Design the removable carrier for the lower bearing of a subsea arm's slew column, 12 a year; heights are from the underside of the gear case's floor, upward positive. The floor is 25.4 mm thick, with a 140 mm H7 bore and six M12 threads on a 170 mm circle, and the 100 mm journal carries up to 15 kN sideways in a bronze bush of 112 mm outside diameter from −21 to +20 mm, whose 132 mm flange lies below that and whose grease groove is at −11 mm. Above the bush goes a 100 × 120 × 10 mm rubber shaft seal that keeps in oil at 0.5 bar over the sea, the column widens to 120 mm at +45 mm, and a 200 mm cover closes the underside with three M8 screws on a 176 mm circle.

Bush, seal and floor bore must share one axis, so I turn the part from S355 hollow bar, with seat, seal bore and spigot in one chucking.

A 200 mm flange, 21 mm thick, bears on the floor's underside. Its six M12 heads are sunk 13 mm, so that the cover can lie flat over them. The three M8 threads for the cover sit between those screws.

The 140 mm spigot rises to +35 mm, which leaves 10 mm below the column's step. It carries an O-ring inside the floor's bore. The 112 mm bore leaves it a 14 mm wall, and 10 mm behind the seal. The seal lies in a closed groove from +22 to +32 mm, so oil pressure can't push it out; an all-rubber seal can be folded in.

The bush lies under the seal, outside the oil, and needs grease. A nipple in the flange's rim, midway between two screws, feeds a straight drilling at −11 mm.

CAD program (build123d, mm):

```python
"""Bearing housing. z points up, and the underside of the gear case's floor lies at z = 150."""

import math
from functools import cache
from types import SimpleNamespace
from typing import NamedTuple
from build123d import *

T25 = 25.4
RUN = 0.06
LEAD_IN = 0.5
SEAL_CONE = 20
HOUSING_FOOT = 150
FLANGE_D = 480
LOW_SEAT = 112
LOW_SEAL_D = 120
LOW_SPIGOT = 140
LOW_FLANGE_D = 200
LOW_FLANGE_Z = 129
LOW_TOP = 185
LOW_NIPPLE_Z, LOW_NIPPLE_ANGLE = 139, -30
SHAFT_SEAL = 10
BEARING_SCREWS = (170, 6)
COVER_SCREWS = (176, 3, 30)
GREASE_STUD = (6, 1, 5.5)
G38, G14, G18 = (16.66, 1.337, 11), (13.16, 1.337, 10), (9.73, 0.907, 7)
COARSE = {3: 0.5, 4: 0.7, 5: 0.8, 6: 1, 8: 1.25, 10: 1.5, 12: 1.75, 16: 2}
TAP_DRILL = {3: 2.5, 4: 3.3, 5: 4.2, 6: 5, 8: 6.8, 10: 8.5, 12: 10.2, 16: 14}
FINE_DRILL = {(12, 1.25): 10.8, (12, 1.5): 10.5, (24, 2): 22, G18[:2]: 8.8, G14[:2]: 11.8, G38[:2]: 15.5}
CLEARANCE = {3: 3.4, 4: 4.5, 5: 5.5, 6: 6.6, 8: 9, 10: 11, 12: 13.5, 16: 17.5}
COUNTERBORE = {4: (8, 4.5), 5: (10, 5.5), 6: (11, 6.2), 8: (14, 8.5), 10: (17.5, 10.5), 12: (20, 13), 16: (26, 16.5)}
SUNK_HEAD = {5: (11.2, 3), 6: (13.44, 4), 8: (17.92, 5), 10: (22.4, 6)}  # ISO 10642: head, key
POINT = math.tan(math.radians(20))  # height of a 140 degree drill point to its radius
UP = (0, 0, 1)
DOWN = (0, 0, -1)
AHEAD = (1, 0, 0)
LEFT = (0, 1, 0)


def at(point, z=UP, x=None):
    """A place whose z axis points along z."""
    return Location(Plane(origin=point, z_dir=z, x_dir=x or (LEFT if abs(z[0]) > 0.99 else AHEAD if abs(z[0]) < 1e-9 else UP)))


def polar(radius, angle, z=0):
    return (radius * math.cos(math.radians(angle)), radius * math.sin(math.radians(angle)), z)


def circle_of(pattern, z, centre=(0, 0)):
    """Points of a bolt circle (diameter, count, first angle)."""
    diameter, count, first = (*pattern, 0)[:3]
    return [tuple(Vector(polar(diameter / 2, first + 360 * k / count, z)) + Vector(centre)) for k in range(count)]


class Bore(NamedTuple):
    """A hole: its mouth, the way out of it, and its full diameter and depth."""
    at: tuple
    out: tuple
    d: float
    depth: float
    kind: str = "drill"  # drill, flat (flat-bottomed), tap or fit (H7)
    through: bool = False
    pitch: float = 0
    counterbore: tuple = ()
    countersink: float = 0

    @property
    def core(self):
        """Diameter and depth of the drill that goes first."""
        if self.kind == "tap":
            return FINE_DRILL.get((self.d, self.pitch)) or TAP_DRILL[self.d], self.depth + 2 * self.pitch * (not self.through)
        if self.kind == "fit" and self.d <= 20:
            return self.d - (0.2 if self.d < 13 else 0.5), self.depth + (not self.through)
        return self.d, self.depth

    @property
    def seat(self):
        """Where the screw or fitting bears."""
        return at(self.at, self.out) * Pos(0, 0, -self.counterbore[1] if self.counterbore else 0)

    def cutter(self):
        r, (core, deep) = self.d / 2, self.core
        if self.counterbore:
            mouth = [(self.counterbore[0] / 2, 0), (self.counterbore[0] / 2, -self.counterbore[1]), (r, -self.counterbore[1])]
        else:
            mouth = [(self.countersink / 2, 0), (r, r - self.countersink / 2)] if self.countersink else [(r, 0)]
        end = [(r, -self.depth)] + ([(core / 2, -self.depth), (core / 2, -deep)] if deep > self.depth else [])
        flat = self.through or self.kind == "flat" or self.d > 20 and self.kind == "fit"
        points = [(0, 0), *mouth, *end, (0, -deep - (0 if flat else core / 2 * POINT))]
        return at(self.at, self.out) * Solid.revolve(Face(Wire.make_polygon([(x, 0, z) for x, z in points])), 360, Axis.Z)


def drilled(d, depth, points, out=UP, through=False, kind="drill"):
    return [Bore(p, out, d, depth, kind, through) for p in points]


def tapped(size, depth, points, out=UP, through=False):
    d, pitch = size[:2] if isinstance(size, tuple) else (size, COARSE[size])
    return [Bore(p, out, d, depth, "tap", through, pitch) for p in points]


def stud_hole(stud, point, out=UP):
    return tapped(stud, stud[2] + 1.7 * stud[1], [point], out)


def screw_holes(size, depth, points, out=UP, head="proud"):
    return [Bore(p, out, CLEARANCE[size], depth, "drill", True, counterbore=COUNTERBORE[size] if head == "counterbored" else (),
                 countersink=SUNK_HEAD[size][0] if head == "countersunk" else 0) for p in points]


class Round(NamedTuple):
    """A turned shape about z. outside and inside: (diameter, up to z) from start; grooves: (diameter, from, to);
    threads: (diameter, pitch, from, to). Every outer corner has a lead-in chamfer, or where it enters a seal one of the cones: (diameter, z, depth).
    sharp: (diameter, z) of the corners that a seal lies across, which are only deburred."""
    start: float
    outside: list
    inside: list = ()
    grooves: list = ()
    threads: list = ()
    chamfer: float = LEAD_IN
    cones: list = ()
    sharp: list = ()

    def is_outside(self, d, z):
        """Whether that diameter lies nearer the outer face than the bore."""
        outer, inner = (next((size for size, to in steps if z < to), 0) for steps in (self.outside, self.inside))
        return not inner or abs(outer - d) < abs(d - inner)

    def section(self):
        """Half the section without its grooves, as (radius, z), up the outside and back down the bore."""
        def wall(steps):
            return [p for (d, to), z in zip(steps, [self.start] + [s[1] for s in steps]) for p in ((d / 2, z), (d / 2, to))]
        corners, points = wall(self.outside) + wall(self.inside or [(0, self.outside[-1][1])])[::-1], []
        for a, b, c in zip(corners[-1:] + corners, corners, corners[1:] + corners[:1]):
            if not b[0] or (2 * b[0], b[1]) in self.sharp or (b[0] - a[0]) * (c[1] - b[1]) <= (b[1] - a[1]) * (c[0] - b[0]):
                points.append(b)
                continue
            size = next((0.7 * t[1] for t in self.threads if t[0] == 2 * b[0] and self.is_outside(t[0], t[2])), self.chamfer)
            size = min(size, 0.4 * math.dist(a, b), 0.4 * math.dist(b, c))
            across, along = next(((depth, depth / math.tan(math.radians(SEAL_CONE))) for d, z, depth in self.cones if (d / 2, z) == b), (size, size))
            points += [tuple(v + (w - v) * (along if n[0] == b[0] else across) / math.dist(b, n) for v, w in zip(b, n)) for n in (a, c)]
        return [p for p, q in zip(points, points[1:] + points[:1]) if math.dist(p, q) > 1e-6]

    def sketch(self):
        with BuildSketch(Plane.XZ) as shape:
            Polygon(*self.section(), align=None)
            for d, z0, z1 in self.grooves:
                outer = self.is_outside(d, (z0 + z1) / 2)
                with Locations((d / 2, z0)):
                    Rectangle(FLANGE_D if outer else d / 2, z1 - z0, align=(Align.MIN if outer else Align.MAX, Align.MIN), mode=Mode.SUBTRACT)
        return shape.sketch


def turn(part, *sizes, **more):
    """Revolves a turned shape, and keeps its sizes for the lathe."""
    part.round = Round(*sizes, **more)
    revolve(part.round.sketch(), Axis.Z)


def drill(part, holes):
    """Cuts the holes, and keeps them and the shape before them for the machines."""
    part.undrilled, part.holes = part.part, holes
    for hole in holes:
        add(hole.cutter(), mode=Mode.SUBTRACT)


class Features(SimpleNamespace):
    def __deepcopy__(self, memo):
        return self


def done(part):
    shape = part.part
    shape.features = Features(round=getattr(part, "round", None), holes=getattr(part, "holes", []), undrilled=getattr(part, "undrilled", shape))
    return shape


def o_ring_groove(sealed, z, cord):
    """A groove on a shaft for an O-ring squeezed by a fifth."""
    return (sealed - 1.6 * cord, z - 0.68 * cord, z + 0.68 * cord)


LOW_RING_Z, LOW_SEAL_Z = HOUSING_FOOT + T25 / 2, LOW_TOP - SHAFT_SEAL - 3


@cache
def make_bearing_housing():
    nipple, out = polar(LOW_FLANGE_D / 2, LOW_NIPPLE_ANGLE, LOW_NIPPLE_Z), polar(1, LOW_NIPPLE_ANGLE)
    with BuildPart() as part:
        turn(part, LOW_FLANGE_Z, [(LOW_FLANGE_D, HOUSING_FOOT), (LOW_SPIGOT - RUN, LOW_TOP)],
             [(LOW_SEAT, LOW_TOP)], [o_ring_groove(LOW_SPIGOT, LOW_RING_Z, 2.5), (LOW_SEAL_D, LOW_SEAL_Z, LOW_SEAL_Z + SHAFT_SEAL)])
        drill(part, screw_holes(12, HOUSING_FOOT - LOW_FLANGE_Z, circle_of(BEARING_SCREWS, LOW_FLANGE_Z), DOWN, "counterbored")
              + tapped(8, 14, circle_of(COVER_SCREWS, LOW_FLANGE_Z), DOWN)
              + stud_hole(GREASE_STUD, nipple, out) + drilled(TAP_DRILL[GREASE_STUD[0]], (LOW_FLANGE_D - LOW_SEAT) / 2 + 1, [nipple], out, through=True))
    return done(part)


result = make_bearing_housing()
```
